- Carries a rover's computer and power boards under its hinged lid. With the lid upright it swings down 90° for service.
- Datum: the pivot axis at the rear, mid-width; y forward, z up, lid shut.
- Pivots: M4 screws in hangers whose inner faces are at x ±125.4.
- Front fixing: two captive M5 thumbscrews at x ±35, y 350, up into posts ending at z 67.
- Swung down, it rests on two hanger tabs, 19 to 33 mm from the axis.
- Boards: Mini-ITX, 170 mm square, centred at x −35, y 143; supply, holes 50 × 78 mm, at x 85, y 184; power board, holes 57 × 95 mm, at x 85, y 82.
- Free space for user hardware: 220 × 90 × 75 mm.
- Room: z −15 to 78, x ±127.
- Load 3 kg, jolts of 3 g. Cables enter at the rear.
- 300 a year.

The tray is a shallow pan, cut and folded from one 2 mm 5052 sheet. It is 248 mm wide outside, which leaves 1.4 mm to each hanger.

Its sides are 42 mm high and act as beams. A 3 g jolt puts 45 N on each: 45 × 350 / 8 = 1,970 N mm, only about 3 MPa. They also stiffen the floor where the two tabs catch it, with about 100 N each.

The thumbscrew posts end well above the floor, so the front wall rises in a 100 mm wide tongue to a lip at z 67. The lip has two 8 mm holes for the captive screws. The rear stays open for cables.

Twelve 4.2 mm holes take pressed-in standoffs for the three boards. They sit behind the front bay, which keeps 244 × 100 mm of floor free. Ten 4.5 mm holes there hold the user's own hardware.

The model, in FreeCAD:

```python
"""Tray. Origin: in the floor's underside, mid-width, 170 mm forward of the pivot axis and 12 mm below it.
The heights in DECK, TRAY_Z and TRAY_PIVOT count from the ground."""

import math
import FreeCAD as App
import Part
from FreeCAD import Vector

PLATE, SHEET = 3, 2
BEND_R = {PLATE: 4, SHEET: 2}
CLEAR = {3: 3.4, 4: 4.5, 5: 5.5, 6: 6.6}
STANDOFF_HOLE = {3: 4.2, 5: 7.1}
DECK = 246
TRAY_X, TRAY_Y, TRAY_Z, TRAY_WALL = 124, (-180, 167), 153, 42
TRAY_PIVOT, TRAY_SCREWS, TRAY_POST = (-170, 165), [(35, 180), (-35, 180)], 14
FERRULE_HOLE = 8
COMPUTER_AT = (-35, -27)
COMPUTER_HOLES = [(-78.7, 80.1), (78.7, 80.1), (78.7, -74.8), (-78.7, -52)]  # Mini-ITX
USER_AT = (85, -88)
USER_PITCH = (57, 95)
SUPPLY_AT = (85, 14)
SUPPLY_PITCH = (50, 78)


def grid(pitch, centre=(0, 0)):
    """The corners of a rectangular pattern."""
    return [(centre[0] + i * pitch[0] / 2, centre[1] + j * pitch[1] / 2) for i in (-1, 1) for j in (-1, 1)]


TRAY_STANDOFFS = [(COMPUTER_AT[0] + x, COMPUTER_AT[1] + y) for x, y in COMPUTER_HOLES] + grid(USER_PITCH, USER_AT) + grid(SUPPLY_PITCH, SUPPLY_AT)


def setback(t, angle=90):
    """From a bend's sharp outside corner to the start of its radius."""
    return (BEND_R[t] + t) * math.tan(math.radians(angle / 2))


def wall(place, t, *corners, round_off=(), radius=3):
    """A flat wall of sheet; round_off numbers the corners that get a radius."""
    points = [Vector(px, py, 0) for px, py in corners]
    solid = Part.Face(Part.makePolygon(points + points[:1])).extrude(Vector(0, 0, t))
    if round_off:
        middles = [points[k] + Vector(0, 0, t / 2) for k in round_off]
        solid = solid.makeFillet(radius, [e for e in solid.Edges if any(e.CenterOfMass.distanceToPoint(m) < 0.001 for m in middles)])
    return solid.transformed(place.toMatrix())


def fold(edge, x0, x1, angle, t):
    """A bend along the x axis of edge, and the place of the flange beyond it."""
    pivot = Vector(0, 0, BEND_R[t] + t if angle > 0 else -BEND_R[t])
    section = Part.Face(Part.makePolygon([Vector(x0, 0, 0), Vector(x1, 0, 0), Vector(x1, 0, t), Vector(x0, 0, t), Vector(x0, 0, 0)]))
    bend = section.revolve(pivot, Vector(math.copysign(1, angle), 0, 0), abs(angle))
    turn = App.Placement(Vector(0, 0, 0), App.Rotation(Vector(1, 0, 0), angle), pivot)
    return bend.transformed(edge.toMatrix()), edge * turn


def holes(points, d, depth, place=App.Placement()):
    """Cutters for holes from the plane of place along its z."""
    return [Part.makeCylinder(d / 2, depth, Vector(px, py, 0)).transformed(place.toMatrix()) for px, py in points]


t = SHEET
x, y0, y1 = TRAY_X - setback(t), TRAY_Y[0], TRAY_Y[1] - setback(t)
side_h, front_h, tongue = TRAY_WALL - setback(t), DECK - TRAY_POST - TRAY_Z - 2 * setback(t), 50

floor = Part.makeBox(2 * x, y1 - y0, t, Vector(-x, y0, 0))
flanges, cutters = [], []
for way in (1, -1):
    a, b = sorted((-way * y0, -way * (y1 - t)))
    edge = App.Placement(Vector(way * x, 0, 0), App.Rotation(Vector(0, 0, 1), -90 * way))
    bend, side = fold(edge, a, b, 90, t)
    flanges += [bend, wall(side, t, (a, 0), (b, 0), (b, side_h), (a, side_h), round_off=(2, 3), radius=6)]
    cutters += holes([(-way * TRAY_PIVOT[0], TRAY_PIVOT[1] - TRAY_Z - setback(t))], CLEAR[4], t, side)

bend, front = fold(App.Placement(Vector(0, y1, 0), App.Rotation()), t - x, x - t, 90, t)
flanges += [bend, wall(front, t, (t - x, 0), (x - t, 0), (x - t, side_h), (tongue, front_h - 8), (tongue, front_h), (-tongue, front_h), (-tongue, front_h - 8), (t - x, side_h))]
bend, lip = fold(front * App.Placement(Vector(0, front_h, 0), App.Rotation()), -tongue, tongue, -90, t)
flanges += [bend, wall(lip, t, (-tongue, 0), (tongue, 0), (tongue, 20), (-tongue, 20), round_off=(2, 3))]

cutters += holes(TRAY_SCREWS, FERRULE_HOLE, DECK - TRAY_Z)
cutters += holes(TRAY_STANDOFFS, STANDOFF_HOLE[3], t)
cutters += holes([(40 * i, y) for i in range(-2, 3) for y in (85, 135)], CLEAR[4], t)  # for the user's own hardware

result = floor.multiFuse(flanges).removeSplitter().cut(cutters).removeSplitter()
Part.show(result)
```
